This plate is the floor of a racing quadcopter frame, with the battery hung below.

Datum: frame centre, x forward.

- Four arms lie on top at 45 degrees to x. Each takes M3 screws from below, on a 30.5 mm square and at 46 mm radius.
- A cross-shaped plate clamps them from above: 6.3 mm radius lobes at the outer screws, hollow sides 48 mm apart (13 mm flat, 16 mm blends).
- Posts, 6 mm across, M3 from below: (45, ±19) and (-43.5, ±13.5).
- Camera sides, 2 mm thick, with tabs 6 mm long and 1.7 mm deep at (35, ±15.1).
- A 20 mm strap runs fore and aft over the middle and down past a battery 35 mm wide. The arm roots leave it a 21 mm way.
- Leads are tied down at the tail.
- Loads: 48 N thrust, 434 N knock at one outer screw.
- Outdoor use; 2,000 a year.

The plate must spread four arm loads and still let a strap through its middle. I rout it from 2 mm carbon-epoxy sheet, underside up, so every M3 hole gets its 0.3 mm lead-in in the same set-up. Heads bear on the flat underside, because countersinking would thin a 2 mm plate where it is clamped.

Lobes of 6.3 mm radius leave 4.7 mm round the outer holes; 434 N there needs a test. The outline then draws in to small ears at the posts: 3.5 mm radius in front, 4 mm behind.

Two windows, 7 x 20.5 mm, pass the strap. Their inner edges are 35 mm apart, so the strap drops straight down the battery's sides, and the solid middle carries it.

The tab slots are 6.1 x 2.2 mm. Their corner reliefs lie in the long sides, which keeps the ends flat against the tab. Two slots 1.6 mm wide take cable ties at the tail.

CAD program (build123d, mm):

```python
"""Bottom plate."""

import math
from build123d import *

PLATE_T = 2  # sheet holds 0.2 either way (the camera plates' is picked to 0.1), routed edges 0.1, sizes of tabs and their slots 0.05
ARM_ANGLES = (45, 135, 225, 315)
STACK = 30.5  # flight controller standard: M3 on a 30.5 mm square
INNER_BOLT_R = STACK / math.sqrt(2)
OUTER_BOLT_R = 46
FRONT_POST = (45, 19)
REAR_POST = (-43.5, 13.5)
BOLT_HOLE_D = 3.2  # 0.2 of clearance
LEAD_IN = 0.3  # chamfer on the side where a screw enters
CROSS_W = 48  # across the hollow sides
CROSS_FLAT, CROSS_R = 13, 16  # straight part of a side, and its blend into the lobes
LOBE_R = 6.3
BODY_L = 77  # between the lobes' front and rear edges
SHOULDER_R = 3
FRONT_SHOULDER_Y, REAR_SHOULDER_Y = 23, 18
NOSE_EAR_R = 3.5
NOSE_NOTCH_X, NOSE_NOTCH_FLAT, NOSE_NOTCH_R = 35, 13, 5
STRAP_WINDOW_X, STRAP_WINDOW_W, STRAP_WINDOW_R = 21, 20.5, 2  # passes a 20 mm battery strap
STRAP_WINDOW_L = 7
EAR_R = 4
TAIL_NOTCH_X, TAIL_NOTCH_FLAT, TAIL_NOTCH_R = -38, 5, 5
TIE_SLOT_X, TIE_SLOT_GAP, TIE_SLOT_L, TIE_SLOT_W = -32.7, 8, 6.6, 1.6
CAMERA_BAY = 28.2  # clears the full-size FPV camera standard: 28 mm wide, M2 side screws
BOTTOM_TAB = (35, 6)
TAB_PLAY, TAB_SIDE_PLAY = 0.1, 0.2  # in the slot, along and across
RELIEF_R = 0.85  # lets a square tab seat in routed corners
CHEEK_Y = (CAMERA_BAY + PLATE_T) / 2


def polar(radius, angle):
    return (radius * math.cos(math.radians(angle)), radius * math.sin(math.radians(angle)))


def pair(x, y):
    return [(x, y), (x, -y)]


INNER_BOLTS = [polar(INNER_BOLT_R, a) for a in ARM_ANGLES]
OUTER_BOLTS = [polar(OUTER_BOLT_R, a) for a in ARM_ANGLES]
FRONT_POSTS, REAR_POSTS = pair(*FRONT_POST), pair(*REAR_POST)
POSTS = FRONT_POSTS + REAR_POSTS
TIE_SLOTS = pair(TIE_SLOT_X, TIE_SLOT_GAP / 2)


def both_sides(half):
    """A row of (x, y, r) on the +y side, followed by its mirror image."""
    return half + [(x, -y, r) for x, y, r in reversed(half) if y]


def tangent_outline(rounds):
    """A face bounded by arcs (centre x, centre y, radius) and their tangents, anticlockwise; a negative radius is hollow."""
    spans = []
    for (x0, y0, r0), (x1, y1, r1) in zip(rounds, rounds[1:] + rounds[:1]):
        heading = math.atan2(y1 - y0, x1 - x0) - math.asin((r1 - r0) / math.hypot(x1 - x0, y1 - y0))
        along, out = Vector(math.cos(heading), math.sin(heading)), Vector(math.sin(heading), -math.cos(heading))
        spans.append((Vector(x0, y0) + out * r0, Vector(x1, y1) + out * r1, along))
    with BuildSketch(mode=Mode.PRIVATE) as face:
        with BuildLine():
            for (start, end, along), (following, _, _) in zip(spans, spans[1:] + spans[:1]):
                Line(start, end)
                TangentArc(end, following, tangent=along)
        make_face()
    return face.sketch


def tab_slots(tab):
    """The two slots that take the camera plates' tabs. The reliefs lie in the long sides, so each end is flat across the whole tab."""
    middle, length = tab
    length, width = length + TAB_PLAY, PLATE_T + TAB_SIDE_PLAY
    with BuildSketch(mode=Mode.PRIVATE) as slots:
        with Locations(*pair(middle, CHEEK_Y)):
            Rectangle(length, width)
            with GridLocations(length - 2 * RELIEF_R, 0, 2, 1):
                SlotCenterToCenter(width, 2 * RELIEF_R, rotation=90)
    return slots.sketch


def tie_slots():
    with BuildSketch(mode=Mode.PRIVATE) as slots:
        with Locations(*TIE_SLOTS):
            SlotOverall(TIE_SLOT_L, TIE_SLOT_W)
    return slots.sketch


def bolt_holes(places, face):
    """M3 clearance holes with their lead-in on that face, in the part being built."""
    with Locations(*[Plane((x, y, face.origin.Z), z_dir=face.z_dir) for x, y in places]):
        CounterSinkHole(BOLT_HOLE_D / 2, BOLT_HOLE_D / 2 + LEAD_IN, counter_sink_angle=90)


UNDERSIDE = Plane(origin=(0, 0, 0), z_dir=(0, 0, -1))
LOBE_XY = polar(OUTER_BOLT_R, ARM_ANGLES[0])[0]
CROSS_SIDE = [
    (LOBE_XY, LOBE_XY, LOBE_R),
    (CROSS_FLAT / 2, CROSS_W / 2 + CROSS_R, -CROSS_R),
    (-CROSS_FLAT / 2, CROSS_W / 2 + CROSS_R, -CROSS_R),
    (-LOBE_XY, LOBE_XY, LOBE_R),
]
TAIL = [(*REAR_POST, EAR_R), (TAIL_NOTCH_X - TAIL_NOTCH_R, TAIL_NOTCH_FLAT / 2, -TAIL_NOTCH_R)]

shoulder_x = BODY_L / 2 + SHOULDER_R
outline = [
    (NOSE_NOTCH_X + NOSE_NOTCH_R, NOSE_NOTCH_FLAT / 2, -NOSE_NOTCH_R),
    (*FRONT_POST, NOSE_EAR_R),
    (shoulder_x, FRONT_SHOULDER_Y + SHOULDER_R, -SHOULDER_R),
    *CROSS_SIDE,
    (-shoulder_x, REAR_SHOULDER_Y + SHOULDER_R, -SHOULDER_R),
    *TAIL,
]
with BuildPart() as plate:
    extrude(tangent_outline(both_sides(outline)), PLATE_T)
    with BuildSketch():
        with GridLocations(2 * STRAP_WINDOW_X, 0, 2, 1):
            RectangleRounded(STRAP_WINDOW_L, STRAP_WINDOW_W, STRAP_WINDOW_R)
    extrude(amount=PLATE_T, mode=Mode.SUBTRACT)
    extrude(tie_slots(), PLATE_T, mode=Mode.SUBTRACT)
    extrude(tab_slots(BOTTOM_TAB), PLATE_T, mode=Mode.SUBTRACT)
    bolt_holes(INNER_BOLTS + OUTER_BOLTS + POSTS, UNDERSIDE)

result = plate.part
```
